When a refrigerator is locked, a cam turns down through a slot in the top of its foamed door. A pocket is needed under that slot to keep the space free of foam. The slot is 54 x 6 mm in 1.2 mm steel, and its edges take the pull of the lock. The cam is 16 mm wide and 2 thick, and reaches 8.8 mm below the sheet's underside. The pocket is fixed to this underside before liquid foam is poured round it, and must neither leak nor be crushed. Inside the door there are about 22 mm in front of the slot's centre and 29 behind it. One per cabinet, 3,000 a year.

Only foam presses on this pocket, since the steel slot holds the cam. A small ABS injection moulding is therefore strong enough, and being one closed piece it has no seam to leak.

The opening is 56 x 8 mm, 1 mm larger than the slot all round, so that the cam meets steel and not plastic. It is 13 mm deep, which leaves about 4 mm under the cam. A flange of 68 x 20 mm round the mouth gives a flat face to tape to the sheet and seals it against the foam.

Walls, floor and flange are all about 2 mm, so the part cools evenly. The sides have 1 degree of draft and no undercut, so a plain two-part mould releases it. Radii of 0.8 mm ease the corners at the pocket's floor and under the flange.

CAD program (CadQuery, mm):

```python
"""Keeper."""

import math
import cadquery as cq

CAM_SLOT = (16, 54, 6)


def drafted(w, h, depth, r, draft=1):
    """A block that narrows downward from the XY plane."""
    lean = 2 * depth * math.tan(math.radians(draft))
    top = cq.Sketch().rect(w, h).vertices().fillet(r).reset()
    bottom = cq.Sketch().rect(w - lean, h - lean).vertices().fillet(r).reset()
    return (
        cq.Workplane("XY")
        .placeSketch(top, bottom.moved(cq.Location(cq.Vector(0, 0, -depth))))
        .loft(ruled=True)
    )


def keeper_body():
    body = drafted(CAM_SLOT[1] + 6, CAM_SLOT[2] + 6, 15, r=3).union(
        drafted(CAM_SLOT[1] + 14, CAM_SLOT[2] + 14, 2, r=3)
    )
    # the root of the block, on the underside of the flange
    x, y = CAM_SLOT[1] / 2 + 4, CAM_SLOT[2] / 2 + 4
    return (
        body.faces("|Z")
        .faces(">Z[1]")
        .edges(cq.selectors.BoxSelector((-x, -y, -3), (x, y, -1)))
        .fillet(0.8)
    )


# the pocket, with its floor edges rounded
keeper = (
    keeper_body()
    .cut(drafted(CAM_SLOT[1] + 2, CAM_SLOT[2] + 2, 13, r=1))
    .faces("|Z")
    .faces(">Z[1]")
    .edges()
    .fillet(0.8)
)

result = keeper
```
